An antenna stands on a small truss on a satellite's side. Two diagonal braces, crossing like an X, keep its top from swaying sideways. Design that brace; one satellite a year takes two.

Datum is the top of the lower plate; u runs away from the satellite's wall and w sideways. The underside of the upper plate is 198 mm higher. Both plates are level, and of 6061 aluminium. One brace runs from u 34.75, w 36 to u 157.75, w −36. The other runs from u 25.25, w −36 to u 148.25, w 36. They must pass each other without touching.

The antenna with its upper plate weighs 1.8 kg. At 5 g sideways, one brace acting alone would see 300 N, in tension or compression.

The crossing limits the diameter. The centre lines lie 9.5 mm apart in u, but because they lean, their closest distance is 9.5 × 198 / 233 = 8.07 mm. A 10 mm bar would collide. An 8 mm bar would clear by only 0.07 mm, and a welded truss can't be held that closely: a slightly bent or misplaced bar would touch the other and chafe. So the brace is a 6 mm bar, which leaves a gap of 2.07 mm.

The brace is 244 mm long. With hinged ends, it buckles at π² × 69,000 × 63.6 / 244² = about 730 N, 2.4 times the load. An 8 mm bar would hold up to 2,300 N, over seven times the load, and would be stiffer and easier to weld, but the crossing has no room for it. The stress is 300 / 28 = 11 MPa, which 6061, the plates' own alloy, bears even where welding has softened it.

Both plates are level, so both ends are cut at the same 35.7 degrees from square and parallel to each other. One saw setting does both ends, and the two braces are the same piece. The flat ends stand fully on the plates for TIG welding.

The model, in build123d:

```python
"""Truss stay brace.

It is drawn along z, with the origin at its middle; its ends lie level once it leans toward x.
In the table, h counts from the foot of the satellite's wall: the lower plate's top, the brief's datum, is at h = 264.
"""

import math
from build123d import *

TRUSS_FOOT_H = 42
PLATFORM_H = 256
KNEE_H = 366
TRUSS_TOP = 470
TRUSS_PLATE_T = 8
CHORD_D, CHORD_W, BRACE_D, BRACE_W, LEG_LEAN = 10, 50, 8, 36, 34
STAY_BRACE_D = 6  # two bars of 8 would pass each other with only 0.07 between them
PLATFORM_TOP, TRUSS_RING_H = PLATFORM_H + TRUSS_PLATE_T, TRUSS_TOP - TRUSS_PLATE_T
FOOT_U, ELBOW_U, UPPER_ELBOW_U, KNEE_U = (19 + (h - TRUSS_FOOT_H) * math.tan(math.radians(LEG_LEAN)) for h in (TRUSS_FOOT_H, PLATFORM_H, PLATFORM_TOP, KNEE_H))
STAY_U, POST_U = (30, 153), (155, 166)  # below and above
TRUSS_BARS = {  # diameter, lower and upper end (u, h, w), and how far the two bars of a cross stand aside; each has a twin on the other side
    "Truss leg": (CHORD_D, (FOOT_U, TRUSS_FOOT_H, CHORD_W), (ELBOW_U, PLATFORM_H, CHORD_W), 0),
    "Truss arm": (CHORD_D, (UPPER_ELBOW_U, PLATFORM_TOP, CHORD_W), (KNEE_U, KNEE_H, CHORD_W), 0),
    "Truss front post": (CHORD_D, (KNEE_U, KNEE_H, CHORD_W), (KNEE_U, TRUSS_RING_H, CHORD_W), 0),
    "Truss middle post": (CHORD_D, (POST_U[0], PLATFORM_TOP, CHORD_W), (POST_U[1], TRUSS_RING_H, CHORD_W), 0),
    "Truss stay": (CHORD_D, (STAY_U[0], PLATFORM_TOP, CHORD_W), (STAY_U[1], TRUSS_RING_H, CHORD_W), 0),
    "Truss leg brace": (BRACE_D, (FOOT_U, TRUSS_FOOT_H, BRACE_W), (ELBOW_U, PLATFORM_H, -BRACE_W), 4.9),
    "Truss arm brace": (BRACE_D, (UPPER_ELBOW_U + 4, PLATFORM_TOP, BRACE_W), (KNEE_U, KNEE_H, 4.2), 0),
    "Truss front brace": (BRACE_D, (KNEE_U, KNEE_H, 4.2), (KNEE_U, TRUSS_RING_H, BRACE_W), 0),
    "Truss middle brace": (BRACE_D, (POST_U[0], PLATFORM_TOP, BRACE_W), (POST_U[1], TRUSS_RING_H, -BRACE_W), 4.05),
    "Truss stay brace": (STAY_BRACE_D, (STAY_U[0], PLATFORM_TOP, BRACE_W), (STAY_U[1], TRUSS_RING_H, -BRACE_W), 4.75)}
OUTRIGGER_H = 240
OUTRIGGER_SEAT = (118, 306)
OUTRIGGER_BAR = 4
OUTRIGGER_PLATE_T = 5
OUTRIGGER_PEAK = (76, 336)
OUTRIGGER_UNDER = OUTRIGGER_SEAT[1] - OUTRIGGER_PLATE_T
OUTRIGGER_BARS = {
    "Outrigger stay": (OUTRIGGER_BAR, (9, OUTRIGGER_H, 16), (72, OUTRIGGER_PEAK[1], 14), 0),
    "Outrigger leg": (OUTRIGGER_BAR, (30, OUTRIGGER_H, 16), (114, OUTRIGGER_UNDER, 15), 0),
    "Outrigger hanger": (OUTRIGGER_BAR, (92, OUTRIGGER_SEAT[1], 15), (80, OUTRIGGER_PEAK[1], 14), 0),
    "Outrigger stay brace": (OUTRIGGER_BAR, (12, OUTRIGGER_H, 9), (76, OUTRIGGER_PEAK[1], -8), 2.45),
    "Outrigger leg brace": (OUTRIGGER_BAR, (27, OUTRIGGER_H, 9), (96, OUTRIGGER_UNDER, -9), 3.05)}


def bar_of(name):
    """Diameter, run and rise."""
    d, low, high, _ = {**TRUSS_BARS, **OUTRIGGER_BARS}[name]
    return d, math.dist(low[::2], high[::2]), high[1] - low[1]


name = "Truss stay brace"

d, run, rise = bar_of(name)
length, mitre = math.hypot(run, rise), Vector(-run, 0, rise)
with BuildPart() as part:
    Cylinder(d / 2, length + 4 * d)
    for end, keep in ((-1, Keep.TOP), (1, Keep.BOTTOM)):
        split(bisect_by=Plane(origin=(0, 0, end * length / 2), z_dir=mitre), keep=keep)

result = part.part
```
